Children join the blocks of a toy robot kit with this connector, and pull it out again, hundreds of times.

- It joins two blocks face to face. Each is 7.8 mm thick, and they sit on an 8 mm grid, so 0.2 mm is left between them.
- Each block has a 4.9 mm through hole with a counterbore 6.2 mm wide and 0.8 mm deep at both ends.
- Nothing may stand out past the blocks' outer faces.
- Several are often pressed in at once, so each end should need 30 N at most, in or out.
- Either end may go in first.
- 360,000 a year.

The joint has to spring, slide and survive many cycles, which suits acetal, injection moulded. Both ends are alike, 7.9 mm each from the middle of a 6.0 mm collar. The collar sits in the two facing counterbores and sets the depth. It is 1.8 mm long, 0.9 mm each side of its middle, and so fills both counterbores and the gap; the tips end flush. With a collar of 1.6 mm, as long as the counterbores alone, a pin pressed home would stand 0.1 mm out of the block's far face.

The body is 4.85 mm, free in the hole. A slot 1.1 mm wide and 6.5 mm long splits each end so that it can close. Only across the slot is the pin oversize: the grip is 4.98 mm and the lip 5.4 mm. A round lip would also jam in the direction that can't give. The lip opens in the far counterbore and stays within the block's face.

A 2.85 mm bore leaves walls of 1.0 mm, thin enough to bend. I estimate 22 N in or out, to be tested on moulded samples.

The part in FreeCAD (millimetres):

```python
"""Pin."""

from math import radians, tan
import FreeCAD as App
import Part
from FreeCAD import Vector

U = 8
CBORE_H = 0.8
COLLAR_H = CBORE_H + 0.1  # half the collar: it fills a counterbore and half the gap between the blocks
DRAFT = 0.55  # degrees; the bore and the slots widen toward the tips
LEAN = tan(radians(DRAFT))
PIN_D, PIN_L, PIN_BORE, COLLAR_D = 4.85, 7.9, 2.85, 6.0
GRIP_D = 4.98
GRIP_L = 2.6
LIP_D, LIP_H, LIP_RAMP, LIP_LEAD = 5.4, 0.8, 0.25, 0.45  # a pin goes in and comes out with about 22 N
SLOT_W = 1.1
SLOT_L = 6.5


def ovals(*rows):
    """A solid along Z through (z, size along X, size along Y) ovals."""
    wires = []
    for z, short, long in rows:
        oval = Part.Ellipse(Vector(0, 0, z), long / 2, short / 2).toShape()
        wires.append(Part.Wire([oval.rotated(Vector(0, 0, 0), Vector(0, 0, 1), 90)]))
    return Part.makeLoft(wires, True, True)


def pin_end(tip):
    """One end of a friction pin, along +Z from the middle of its collar. Grip and lip are oval: they stand out only the way that the slot closes."""
    lip = tip - LIP_H
    grip = max(lip - GRIP_L, CBORE_H + 1)
    collar = Part.makeCylinder(COLLAR_D / 2, COLLAR_H)
    shank = Part.makeCylinder(PIN_D / 2, grip - 0.7)
    end = ovals((grip - 0.7, PIN_D, PIN_D), (grip, PIN_D, GRIP_D), (lip, PIN_D, GRIP_D),
                (lip + LIP_RAMP, PIN_D, LIP_D), (tip - LIP_LEAD, PIN_D, LIP_D), (tip, PIN_D - 0.2, PIN_D - 0.1))
    bore = Part.makeCone(PIN_BORE / 2, PIN_BORE / 2 + tip * LEAN, tip)
    return collar.fuse(shank).fuse(end).cut(bore)


def slot_corners(tip):
    """Half width and height of a pin's slot at its round root and just past the tip, toward which it widens."""
    return (SLOT_W / 2, tip - SLOT_L + SLOT_W / 2), (SLOT_W / 2 + SLOT_L * LEAN, tip + 0.1)


def pin_slot(tip):
    """The slot that lets a pin's lip close."""
    flank = slot_corners(tip)
    points = [Vector(-U / 2, y, z) for y, z in flank]
    points += [Vector(-U / 2, -y, z) for y, z in reversed(flank)]
    root = Vector(-U / 2, 0, flank[0][1] - SLOT_W / 2)
    arc = Part.Arc(points[-1], root, points[0]).toShape()
    profile = Part.Wire(Part.makePolygon(points).Edges + [arc])
    return Part.Face(profile).extrude(Vector(U, 0, 0))


tip = PIN_L
twist = 0
turn = App.Rotation(Vector(1, 0, 0), 180) * App.Rotation(Vector(0, 0, 1), twist)
flip = App.Placement(Vector(0, 0, 0), turn).toMatrix()

p = pin_end(tip).fuse(pin_end(PIN_L).transformed(flip)).removeSplitter()
p = p.cut(pin_slot(tip))
p = p.cut(pin_slot(PIN_L).transformed(flip))

result = p
Part.show(result)
```
